The floor of our oven's cabinet is only 1.2 mm sheet, and the feet would bend it. Design the stiffener that lies on the floor above each front and rear pair of feet. Two go in each oven, so 4,000 a year.

Measured from the cabinet's front face, the feet are at 45 and 475 mm; the cabinet is 520 mm deep outside, 517.6 inside. Each foot is held by an M8 screw from below, which runs in a weld nut on top of your part. The nut is 14 mm across flats and has a 10.5 mm pilot.

On an uneven bench one foot may carry 800 N, and that load can arrive through the cabinet's front face, 45 mm away. Insulation lies above: stay within 30 mm of the floor and 60 mm of width.

800 N at 45 mm is a moment of 36 Nm, right where the nut's hole weakens the part. A flat strip of 40 x 2 mm has a section modulus of 27 mm³ and would see over 1,300 MPa. Turning its edges up solves that: a channel 40 wide, 20 high and 2 mm thick keeps about 385 mm³ at the hole, so the stress is about 95 MPa.

DC01 carries this and welds readily to the cabinet's floor. The rail is laser cut, folded twice and powder coated with the cabinet. The channel opens upward, so its flat web lies on the floor and the nuts can be reached from above. It is 510 mm long, which leaves a few millimetres at each end. Two 10.6 mm holes at the feet locate the nuts' pilots.

CAD program (OpenSCAD, mm):

```openscad
// Foot rail.

$fn = 96;

DEPTH = 520;
FOOT_Y = [45, DEPTH - 45];
// outside width and height, sheet thickness
CHANNEL_W = 40;
CHANNEL_H = 20;
CHANNEL_T = 2;

LENGTH = DEPTH - 10;

eps = 0.01;

// rectangle standing on y = 0, with its two bottom corners rounded
module trough(w, h, r) {
    hull() {
        for (side = [-1, 1])
            translate([side * (w / 2 - r), r])
                circle(r = r);
        translate([-w / 2, r])
            square([w, h - r]);
    }
}

module inside() {
    translate([0, CHANNEL_T])
        trough(CHANNEL_W - 2 * CHANNEL_T, CHANNEL_H - CHANNEL_T + eps, CHANNEL_T);
}

module channel() {
    translate([0, 5 + LENGTH, 0])
        rotate([90, 0, 0])
            linear_extrude(height = LENGTH)
                difference() {
                    trough(CHANNEL_W, CHANNEL_H, 2 * CHANNEL_T);
                    inside();
                }
}

// for the pilot of a DIN 929 M8 weld nut
module holes() {
    for (y = FOOT_Y)
        translate([0, y, -eps])
            cylinder(d = 10.6, h = CHANNEL_T + 2 * eps);
}

difference() {
    channel();
    holes();
}
```
